Please design the sheet for a servo rotor's core. Forty-five of them and one closing sheet make a 23 mm stack, so we need 2.25 million a year.

The stack is pressed on a shaft seat turned to 14.02 mm and then knurled. Eight magnets are bonded round it, evenly spaced. Each is 8.4 mm wide with parallel sides, 2.6 mm thick at the middle, and hollowed underneath to a 12.42 mm radius from the shaft's axis. The core closes the magnetic path between neighbouring magnets.

Peak torque is 1.78 N m, about 18 N sideways on each magnet, and top speed is 5,000 rpm. Uneven magnet spacing would spoil smooth running, so the core itself must place them during bonding. The finished rotor is 30.3 mm across.

Magnet spacing decides the outline. The core is 24.8 mm across, which leaves 0.02 mm for adhesive under each magnet. Eight ribs, 1.1 mm wide and 0.5 mm high, stand between the magnets with about 0.04 mm of clearance on each side. No separate bonding jig has to space them.

I stamp the sheet from 0.5 mm M400-50A. The same die locks the stack with four 1 mm half-sheared pegs, 0.3 mm high, each pressed into the next sheet's pit. Because the sheets are aligned there, the ribs form straight channels along the stack. The pegs lie at 9.7 mm radius, midway between bore and rim.

The bore is 14 mm, so the knurl bites. Peak torque puts 1.78 / 0.007 = 254 N on that seat, shared by the whole stack. The steel ring is 5.4 mm deep, more than half a magnet's 8.4 mm width, so it carries the flux that turns to each side.

The model, in build123d:

```python
"""Rotor lamination."""

from math import cos, radians, sin
from build123d import *

SHEET_T = 0.5
DIMPLE_D = 1
DIMPLE_H = 0.3
DIMPLE_PRESS = 0.02
CORE_SEAT_D = 14
POLES = 8
CORE_D = 24.8
RIB_W, RIB_H, CORE_DIMPLE_R = 1.1, 0.5, 9.7
UP = (Align.CENTER, Align.CENTER, Align.MIN)


def polar(radius, angle):
    return radius * cos(radians(angle)), radius * sin(radians(angle))


def pack_sheet(outline, dimples, last):
    """The die presses each sheet's half-sheared pegs into the pits of the next; the last sheet of a pack is pierced instead."""
    with BuildPart() as sheet:
        extrude(outline, SHEET_T)
        with Locations(dimples):
            Cylinder((DIMPLE_D - DIMPLE_PRESS) / 2, SHEET_T if last else DIMPLE_H, align=UP, mode=Mode.SUBTRACT)
        if not last:
            with Locations([(x, y, SHEET_T) for x, y in dimples]):
                Cylinder(DIMPLE_D / 2, DIMPLE_H, align=UP)
    return sheet.part


CORE_DIMPLES = [polar(CORE_DIMPLE_R, angle) for angle in range(0, 360, 90)]
last = False

with BuildSketch() as outline:
    Circle(CORE_D / 2)
    with PolarLocations(CORE_D / 2, POLES, 180 / POLES):  # ribs that space the magnets
        RectangleRounded(2 * RIB_H, RIB_W, 0.25)
    Circle(CORE_SEAT_D / 2, mode=Mode.SUBTRACT)

result = pack_sheet(outline.sketch, CORE_DIMPLES, last)
```
